- Fits a NEMA 17 motor, 42 mm square, to a machine's panel. The panel lies flat against the plate's front.
- Datum: the shaft's axis and the motor's face, seen from the shaft's tip.
- Motor: pilot 22 mm (0 to -0.05), 2 mm high. Four M3 threads on a 31 mm square, 4.5 mm deep, for countersunk M3 × 6 screws with 5.5 mm heads.
- Panel: M4 threads at (25, 0), (-25, 10), (-25, -10) and (-31.5, 0) mm. The 7 mm screw heads sit on the motor's side.
- The motor must slide 0.4 mm to each side.
- Loads: 0.55 N·m about the shaft, and 20 N across the shaft 20 mm from the motor's face.
- The motor's case may reach 96 °C.
- Room: 75 × 50 mm. 50,000 a year, at low cost.

Low cost at this volume favours one moulding shot, with every slot and countersink finished in the mould. PA6-GF30 is stiff for a plastic, but its creep near 96 °C needs a test.

The plate is 3 mm thick. That keeps the 2 mm pilot below the front, and the countersinks drop the screw heads 0.6 mm, so the panel meets a flat face. The screws still reach 3.6 mm into the motor. The 22.2 mm bore centres on the pilot.

Slots of 6.5 × 4.5 mm let an M4 screw move 1.25 mm each way. The heads allow less: they stand 0.5 mm from the motor's side, which still covers the 0.4 asked.

The outline, 65.5 × 45 mm, sits 3.25 mm to the left, which leaves about 1.2 mm of wall outside the end slots. Across the bore 22.8 mm of width remains: 20 N × 20 mm over 34 mm³ is about 12 MPa. Ejector marks are sunk 0.1 mm, clear of the panel.

The model, in FreeCAD:

```python
"""Adapter plate."""

import math
import FreeCAD as App
import Part
from FreeCAD import Vector

SCREW_SQUARE = 31  # NEMA 17
SCREW_D = 3
PLATE_W = 65.5
PLATE_H = 45
PLATE_T = 3
PLATE_SHIFT = -3.25  # its middle, from the axis
PLATE_END_H = 12  # the straight part of each end
PLATE_SLANT = 30
PLATE_CORNER_R = 5
PLATE_END_R = 8
PLATE_EDGE_R = 0.7
PLATE_DRAFT = 1
PLATE_BORE = 22.2
BORE_EDGE_R = 0.9
SLOT_L = 6.5
SLOT_W = 4.5  # clears M4
SLOT_EDGE_R = 0.3
SLOTS = [(-25, 10), (-25, -10), (-31.5, 0), (25, 0)]
SINK_D = 6.3
SINK_HOLE_D = 3.4
SINK_DEEP = 0.6  # to the screws' heads
PANEL_AT = (-17, 0)  # sunk panel for the part number
PANEL_SIZE = (4, 15)
PANEL_DEEP = 0.3
EJECTOR_D = 4
EJECTOR_DEEP = 0.1
EJECTORS = [(-24, 0)] + [(x, side * y) for x, y in ((-24, 18.5), (-8, 15.5), (8, 15.5), (23, 9.5)) for side in (1, -1)]
FLAT_HEAD_H = 1.65


def slope(degrees):
    return math.tan(math.radians(degrees))


def outline(corners, inset, z):
    """Wire through the rounded corners, given counterclockwise, moved in by the inset."""
    normals = []
    for a, b in zip(corners, corners[1:] + corners[:1]):
        along = (b - a).normalize()
        normals.append(Vector(along.y, -along.x, 0))
    arcs = []
    for i, corner in enumerate(corners):
        before, after = normals[i - 1], normals[i]
        r = PLATE_CORNER_R if abs(corner.y) > PLATE_END_H else PLATE_END_R
        center = corner - (before + after) * (r / (1 + before.dot(after))) + Vector(0, 0, z)
        middle = (before + after).normalize()
        arcs.append([center + n * (r - inset) for n in (before, middle, after)])
    edges = []
    for arc, following in zip(arcs, arcs[1:] + arcs[:1]):
        edges.append(Part.Arc(*arc).toShape())
        edges.append(Part.LineSegment(arc[2], following[0]).toShape())
    return Part.Wire(edges)


def top_edges(shape, points, reach):
    """The edges on the plate's top whose centres are within reach of a point."""
    found = []
    for e in shape.Edges:
        c = e.CenterOfMass
        if abs(c.z - PLATE_T) < 1e-3 and any(math.hypot(c.x - x, c.y - y) < reach for x, y in points):
            found.append(e)
    return found


SCREWS = [(x * SCREW_SQUARE / 2, y * SCREW_SQUARE / 2) for x, y in ((1, 1), (-1, 1), (-1, -1), (1, -1))]

end, cut = PLATE_W / 2, (PLATE_H - PLATE_END_H) / 2 * slope(PLATE_SLANT)
half = [(end - cut, -PLATE_H / 2), (end, -PLATE_END_H / 2), (end, PLATE_END_H / 2), (end - cut, PLATE_H / 2)]
corners = [Vector(x + PLATE_SHIFT, y, 0) for x, y in half + [(-x, -y) for x, y in half]]
inset = PLATE_T * slope(PLATE_DRAFT)
plate = Part.makeLoft([outline(corners, 0, 0), outline(corners, inset, PLATE_T)], True, True)
plate = plate.makeFillet(PLATE_EDGE_R, top_edges(plate, [(0, 0)], PLATE_W))

# on the NEMA 17 pilot
plate = plate.cut(Part.makeCone(PLATE_BORE / 2, PLATE_BORE / 2 + inset, PLATE_T))
plate = plate.makeFillet(BORE_EDGE_R, top_edges(plate, [(0, 0)], 0.1))

# slots to shift the motor in its machine
x, r = (SLOT_L - SLOT_W) / 2, SLOT_W / 2
slot = Part.Face(Part.Wire([
    Part.LineSegment(Vector(-x, -r, 0), Vector(x, -r, 0)).toShape(),
    Part.Arc(Vector(x, -r, 0), Vector(x + r, 0, 0), Vector(x, r, 0)).toShape(),
    Part.LineSegment(Vector(x, r, 0), Vector(-x, r, 0)).toShape(),
    Part.Arc(Vector(-x, r, 0), Vector(-x - r, 0, 0), Vector(-x, -r, 0)).toShape(),
])).extrude(Vector(0, 0, PLATE_T))
plate = plate.cut([slot.translated(Vector(x, y, 0)) for x, y in SLOTS])
plate = plate.makeFillet(SLOT_EDGE_R, top_edges(plate, SLOTS, SLOT_L / 2))

# sunk countersinks; the cone meets the screw head's
cone_top = PLATE_T - SINK_DEEP - FLAT_HEAD_H + (SINK_D - SCREW_D) / 2
cone_h = (SINK_D - SINK_HOLE_D) / 2
countersink = Part.makeCylinder(SINK_HOLE_D / 2, cone_top - cone_h).multiFuse([
    Part.makeCone(SINK_HOLE_D / 2, SINK_D / 2, cone_h, Vector(0, 0, cone_top - cone_h)),
    Part.makeCone(SINK_D / 2, SINK_D / 2 + 0.05, PLATE_T - cone_top, Vector(0, 0, cone_top)),
]).removeSplitter()
plate = plate.cut([countersink.translated(Vector(x, y, 0)) for x, y in SCREWS])
plate = plate.makeFillet(SLOT_EDGE_R, top_edges(plate, SCREWS, 0.1))

panel = Part.makeBox(*PANEL_SIZE, PANEL_DEEP, Vector(PANEL_AT[0] - PANEL_SIZE[0] / 2, PANEL_AT[1] - PANEL_SIZE[1] / 2, PLATE_T - PANEL_DEEP))
ejectors = [Part.makeCylinder(EJECTOR_D / 2, EJECTOR_DEEP, Vector(x, y, PLATE_T - EJECTOR_DEEP)) for x, y in EJECTORS]
plate = plate.cut([panel] + ejectors)

result = plate
Part.show(result)
```
